- Centre upright of a clear case with two columns of cells. It supports five shelves at mid-span and stops the front cover when it shuts.
- Datum: its lower front corner, on the bottom plate; y to the rear, z up.
- Bottom plate at z = 0, top plate at z = 340, back panel at y = 66.5; all are acrylic.
- The shelves are 2 mm acrylic, within 0.1 mm, and run unbroken through both columns from y = 0 to 66.5. Their undersides are at z = 55, 112, 169, 226 and 283. Each has a slot 33.35 mm long from its rear edge, and is pushed in from the front.
- The cover hangs from an axis at z = 338.5. Shut, its rear face must rest at y = -2, touching below the first shelf. The space up to z = 5 stays free for a fingertip.
- Each shelf brings about 2 N.
- Room: 5 mm of thickness.
- 2,000 a year, for use indoors.

Two-millimetre clear acrylic keeps the upright's edge thin between the cells and bonds to its neighbours with solvent cement. It is laser cut, 66.5 by 340 mm, then annealed at 80 °C before it is cemented, as the cut leaves stress in the edges and the cement would craze them.

The shelves pass through unbroken, so the upright is slotted from the front and each shelf from the rear. The slots are 33.35 mm long. With the shelf's own 33.35 mm that makes 66.7 mm against a depth of 66.5, so the shelf reaches the back panel before the slots bottom. They are 2.15 mm wide, loose enough for a 2.1 mm shelf and close enough to draw in thin cement. Chamfers of 0.5 mm at the mouths guide the shelves in.

The cover's stop is a shallow curved nose on the front edge, 20 mm long and 2 mm proud. Its middle is at z = 20, which leaves the finger space below it free. That is 318.5 mm below the axis, so a closing cover meets it with a long lever and little force.

The part in FreeCAD (millimetres):

```python
"""Divider. Centre upright, slotted from the front for the shelves, with the cover's stop near its foot.

Drawn lying flat, from its lower front corner: x runs to the rear (the brief's y), y up (the brief's z).
"""

import FreeCAD as App
import Part
from FreeCAD import Vector

HEIGHT = 346
DEPTH = 79
WALL = 3  # sheet of the frame and the back
GRID = 2  # sheet of the shelves and the divider
PANE = 3  # sheet of the cover; all sheet is extruded, within 0.1 of its thickness
INNER_H = HEIGHT - 2 * WALL
FRAME_D = DEPTH - WALL
PIVOT_Y = 6
ROWS = 6
SETBACK = 9.5
CELL_H = (INNER_H - (ROWS - 1) * GRID) / ROWS
CELL_D = FRAME_D - SETBACK
SHELF_LEVELS = [row * (CELL_H + GRID) - GRID for row in range(1, ROWS)]  # undersides, above the bottom plate
SLOT_W = GRID + 0.15  # halving slots, close enough to draw in solvent cement
SLOT_L = CELL_D / 2 + 0.1  # past the middle, so that the shelves seat on the back
SLOT_LEAD = 0.5  # chamfer at the slots' mouths
NOSE_L, NOSE_Z = 20, 20
NOSE_D = SETBACK - PIVOT_Y - PANE / 2

slots = []
for level in SHELF_LEVELS:
    outline = Part.makePolygon([
        Vector(0, level - SLOT_LEAD, 0),
        Vector(SLOT_LEAD, level, 0),
        Vector(SLOT_L, level, 0),
        Vector(SLOT_L, level + SLOT_W, 0),
        Vector(SLOT_LEAD, level + SLOT_W, 0),
        Vector(0, level + SLOT_W + SLOT_LEAD, 0),
        Vector(0, level - SLOT_LEAD, 0),
    ])
    slots.append(Part.Face(outline).extrude(Vector(0, 0, GRID)))

nose_start = Vector(0, NOSE_Z - NOSE_L / 2, 0)
nose_end = Vector(0, NOSE_Z + NOSE_L / 2, 0)
nose_outline = Part.Wire([
    Part.Arc(nose_start, Vector(-NOSE_D, NOSE_Z, 0), nose_end).toShape(),
    Part.LineSegment(nose_end, nose_start).toShape(),
])
nose = Part.Face(nose_outline).extrude(Vector(0, 0, GRID))

divider = Part.makeBox(CELL_D, INNER_H, GRID).cut(slots).fuse(nose).removeSplitter()

result = divider
Part.show(result)
```
